This is the upper rear member of a welded machine base, 1,750 long and 600 wide outside.
- It meets the two end members at square corners, flush outside. All members of the base are 40 high and 40 deep.
- Posts 40 wide stand under it with their middles at 20, 1,120 and 1,730 from the left end.
- A tower 860 from the left end puts up to 1,500 N on it.
- A sheet cover is screwed to its outer face by three M4 screws, at 43, 303 and 563 from the right end and 24 above the underside. It must come off again from outside, and nobody can reach behind the face.
- Indoors, with some paint mist.
- 40 a year.

A closed square section welds easily on every side, so I take 40 × 40 × 2 tube in S235 and saw it to 1,750. Both ends are mitred at 45°, which closes the corners without caps.

The worst bending is under the tower, between the posts at 20 and 1,120: 1,500 × 840 × 260 / 1,100 = 298 N m. Over a section modulus of about 3,480 mm³ that gives 86 MPa, well below the 235 MPa yield, even with no help from the deck.

A 2 mm wall is too thin for a lasting M4 thread. I drill three 6.05 holes through the outer wall only, for blind rivet nuts.  The nuts go in after powder coating.

CAD program (FreeCAD, mm):

```python
"""Rear tube. Its origin is the tube's middle, and x runs toward the left end: the cover's holes, near the right end, lie at -x.
The outer face looks to -y."""

import FreeCAD as App
import Part
from FreeCAD import Vector

FRONT = Vector(0, -1, 0)
BASE_L = 1750
BASE_Z = 120
BASE_H = 500
TUBE, TUBE_WALL, TUBE_R = 40, 2, 4
TOP_Z = BASE_Z + BASE_H
FEED_COVER_L, FEED_COVER_SCREWS, FEED_COVER_Z = 606, (-260, 0, 260), 604
RIVET_HOLE = 6.05
FEED_COVER_X = BASE_L - FEED_COVER_L / 2


def drill(shape, diameter, depth, spots, out):
    """Holes into the face that looks along out."""
    return shape.cut([Part.makeCylinder(diameter / 2, depth, spot, out * -1) for spot in spots])


def rounded_bar(length, size, radius):
    """Square bar along x about its middle, with its long edges rounded."""
    bar = Part.makeBox(length, size, size, Vector(-length / 2, -size / 2, -size / 2))
    return bar.makeFillet(radius, [e for e in bar.Edges if e.BoundBox.XLength > length / 2])


def frame_tube(length):
    """Square tube along x about its middle; mitres shorten its +y side."""
    outer = rounded_bar(length, TUBE, TUBE_R)
    inner = rounded_bar(length, TUBE - 2 * TUBE_WALL, TUBE_R - TUBE_WALL)
    middle = (length - TUBE) / 2
    outline = Part.makePolygon([
        Vector(-middle - TUBE, -TUBE, -TUBE),
        Vector(middle + TUBE, -TUBE, -TUBE),
        Vector(middle - TUBE, TUBE, -TUBE),
        Vector(-middle + TUBE, TUBE, -TUBE),
        Vector(-middle - TUBE, -TUBE, -TUBE),
    ])
    mitred = Part.Face(outline).extrude(Vector(0, 0, 2 * TUBE))
    return outer.cut(inner).common(mitred)


z = FEED_COVER_Z - TOP_Z + TUBE / 2
tube = frame_tube(BASE_L)
tube = drill(tube, RIVET_HOLE, TUBE_WALL, [Vector(BASE_L / 2 - FEED_COVER_X + x, -TUBE / 2, z) for x in FEED_COVER_SCREWS], FRONT)

result = tube
Part.show(result)
```
